A finger on the outside of a speaker has to work a small switch on the circuit board inside. The same button serves two places, so 100,000 are needed a year.

Datum: the wall's inner face on the button's axis.

- The wall is a side of the speaker's head and leans in by 0.75° toward the rear, for draft. It has a 4.75 mm hole. Round it the outside is a sunk strip, 1.4 mm out from the datum; the surface beyond lies 1.8 mm out.
- The switch's plunger rests 1.84 mm inside the datum, moves 0.2 mm, and pushes back with 2.2 N. It is 1.7 x 0.8 mm, and its middle lies 0.6 mm to one side of the axis.
- The board's edge is 2.14 mm inside the datum, on that same side.
- A rubber part passes 3.0 mm from the axis.
- The button must not fall out or rattle the switch, and must be easy to find by touch.
- It is fitted from inside, before the board.

The plunger's own spring pushes the button back by 0.2 mm, which is all that the switch needs, so the button has no spring. What remains is a cap, a flange and a nib, moulded in one piece of ABS.

The cap is 4.5 mm in diameter, with 0.25 mm of play in the hole, and stands 1 mm above the outer surface. After the full stroke of 0.5 mm it is still 0.5 mm proud, and the plunger brings it back to at least 0.7 mm. Its edge is rounded 0.6 mm.

The flange is 5.6 mm wide, so it cannot pass the hole, yet its edge lies 0.2 mm from the rubber part, and still clears it by 0.07 mm when the cap's play is all to that side. It is 0.9 mm thick, and the nib adds 0.6 mm. The wall's lean seats the flange 0.04 mm inside the datum. That leaves 0.3 mm free before the plunger, so the switch is never held down at rest.

Nothing in the shape takes up that 0.3 mm, though. Dry, the button would be loose by it and could tap the plunger when music shakes the speaker. So the cap's side gets a smear of damping grease, about 1.3 mm³, next to the flange before it is fitted. It fills the gap of 0.12 mm round the cap over the inner 0.7 mm of the hole, and the outer half stays dry for the finger. The grease is made with PAO oil, which is safe for ABS, and not with silicone, which can foul a switch's contacts.

Its viscosity is about 100 Pa s. Shaken at ten times gravity, the 0.07 g button pushes with 0.007 N. Over 10 mm² of grease that moves it at 0.007 x 0.12 / (100 x 0.00001) = 0.8 mm/s, so by some 0.004 mm in half a cycle at 100 Hz, which is too little and too slow to rattle. The plunger, with its 2.2 N, still brings the button back within a few milliseconds. There the grease lets it rest, 0.7 mm proud and without load on the switch.

The nib is 2.2 mm wide, enough to bear on the offset plunger. Fully pressed, it ends 0.1 mm short of the board's edge, and its rim is chamfered. The gate is on the hidden flange.

CAD program (build123d, mm):

```python
"""Button. Its flange bears on z = 0, and the cap points to +z, out of the speaker. As the wall leans, z = 0 lies 0.04 mm inside the brief's datum."""

import math
from build123d import *

DRAFT = 0.75  # degrees, the lean of the head's walls
LEAD_IN = 0.3
HEAD_W = 55
HEAD_D = 45
HEAD_WALL = 1.8
STRIP_Y = -14.5
BUTTON_D = 4.5
BUTTON_PROUD = 1
BUTTON_FLANGE_D = 5.6
BUTTON_FLANGE_T = 0.9
NIB_D = 2.2
NIB_L = 0.6


def tan(degrees):
    return math.tan(math.radians(degrees))


def head_inset(y):
    """How far the head's draft has drawn its sides in at y, which runs rearward from the head's middle."""
    return (y + HEAD_D / 2) * tan(DRAFT)


SIDE_X = -HEAD_W / 2 + head_inset(STRIP_Y)
BUTTON_X = SIDE_X + HEAD_WALL + BUTTON_FLANGE_D / 2 * tan(DRAFT)


def posts(plane, spots, d, length, taper=0.5, mouth=0, foot=0):
    """Round bosses, pins or holes that stand on a plane. mouth: a hole's lead-in at the plane; foot: a boss's blend into it."""
    root, tip, flare = d / 2, d / 2 - length * tan(taper), mouth or foot
    rim, side = (root + flare, 0), (root - flare * tan(taper), flare)
    with BuildPart() as one:
        with BuildSketch(Plane.XZ):
            with BuildLine():
                Polyline(side, (tip, length), (0, length), (0, 0), rim)
                if foot:
                    RadiusArc(rim, side, 1.05 * foot)
                elif mouth:
                    Line(rim, side)
            make_face()
        revolve(axis=Axis.Z)
    with BuildPart() as part:
        with Locations(*[plane.location * Pos(*spot) for spot in spots]):
            add(one.part)
    return part.part


with BuildPart() as part:
    # Before fitting, the cap's side gets damping grease next to the flange, against rattle
    add(posts(Plane.XY, [(0, 0)], BUTTON_D, BUTTON_X - SIDE_X + BUTTON_PROUD, 0))
    fillet(part.edges().sort_by(Axis.Z)[-1], 0.6)
    add(posts(-Plane.XY, [(0, 0)], BUTTON_FLANGE_D, BUTTON_FLANGE_T, 0))
    add(posts(-Plane.XY, [(0, 0)], NIB_D, BUTTON_FLANGE_T + NIB_L, 0))
    chamfer(part.edges().sort_by(Axis.Z)[0], LEAD_IN)

result = part.part
```
